Loose wheels on a toy-sized tracked robot need something to keep them on their axles. The learner pushes it on by hand, and no tool or thread is wanted. Distances are from the axle's end, inboard positive.

- Axle: 3 mm steel, knurled over its last 3 mm.
- Wheel hub face: at 3.7 mm. The wheel must stay free to turn, with a small float.
- On two of the eight axle ends, the wheel surrounds this piece with a recess 6.6 mm across, whose rim lies 1.9 mm beyond the axle's end.
- It must not reach the track's edge, 3.5 mm beyond the axle's end.
- Sideways push from the wheel when the robot turns: at most 4 N.
- Fingers press on its outer end, whose rim must not be sharp.
- 24,000 a year.

A press fit on a knurl holds 4 N without any thread, provided that the material gives. Polypropylene does: the 2.92 mm bore stretches by 0.08 mm, or 2.7 %, over the 3 mm axle, and the knurl bites into it. A 0.3 mm chamfer at the mouth starts it straight.

The bore is blind and 3.5 mm deep. The learner pushes until the axle's end meets the floor, and the open face then stands 0.2 mm from the wheel hub. The float sets itself, with nothing to judge by eye.

The outside is 6.2 mm at the open end and narrows slightly for the mould. That leaves 0.2 mm all round in the 6.6 mm recess and about 1.6 mm of wall round the axle. A 3.9 mm nose with a shallow dimple closes the outer end and brings the total length to 5.4 mm, level with the recess's rim. The nose's outer edge is rounded by 0.3 mm.

The model, in FreeCAD:

```python
"""Wheel cap: z = 0 is its open face and +z points outward; the axle's end, the brief's datum, lies at z = 3.5."""

from math import radians, tan

import FreeCAD as App
import Part
from FreeCAD import Vector

TRACK_Y = 44.5
DRAFT = 0.7
SLOPE = tan(radians(DRAFT))
AXLE_L = 100
LEAD_IN = 0.3
CAP_Z, CAP_D, CAP_H, CAP_NOSE_D, CAP_NOSE_H, CAP_DIMPLE_D = 2, 6.2, 4.4, 3.9, 1, 1.6
CAP_BORE = 2.92


def rods(places, d, z0, z1):
    """Plain pins or holes along z."""
    return [Part.makeCylinder(d / 2, abs(z1 - z0), Vector(x, y, min(z0, z1))) for x, y in places]


def bosses(places, d, root, tip):
    """Round bosses that taper from their root."""
    h = abs(tip - root)
    return [
        Part.makeCone(d / 2, d / 2 - SLOPE * h, h, Vector(x, y, root), Vector(0, 0, tip - root))
        for x, y in places
    ]


def lead_ins(places, d, z, way):
    """Chamfers at the mouths of holes that open toward way."""
    return [
        Part.makeCone(d / 2 + LEAD_IN, d / 2, LEAD_IN, Vector(x, y, z), Vector(0, 0, -way))
        for x, y in places
    ]


SHAFT_END = AXLE_L / 2 - TRACK_Y

cap = bosses([(0, 0)], CAP_D, 0, CAP_H)[0]
cap = cap.fuse(rods([(0, 0)], CAP_NOSE_D, CAP_H, CAP_H + CAP_NOSE_H)).removeSplitter()
nose_rim = [e for e in cap.Edges if e.CenterOfMass.z > CAP_H + CAP_NOSE_H - 0.001]
cap = cap.makeFillet(LEAD_IN, nose_rim)
cap = cap.cut(rods([(0, 0)], CAP_DIMPLE_D, CAP_H + CAP_NOSE_H / 2, CAP_H + CAP_NOSE_H))
cap = cap.cut(rods([(0, 0)], CAP_BORE, 0, SHAFT_END - CAP_Z))
cap = cap.cut(lead_ins([(0, 0)], CAP_BORE, 0, -1))

result = cap
Part.show(result)
```
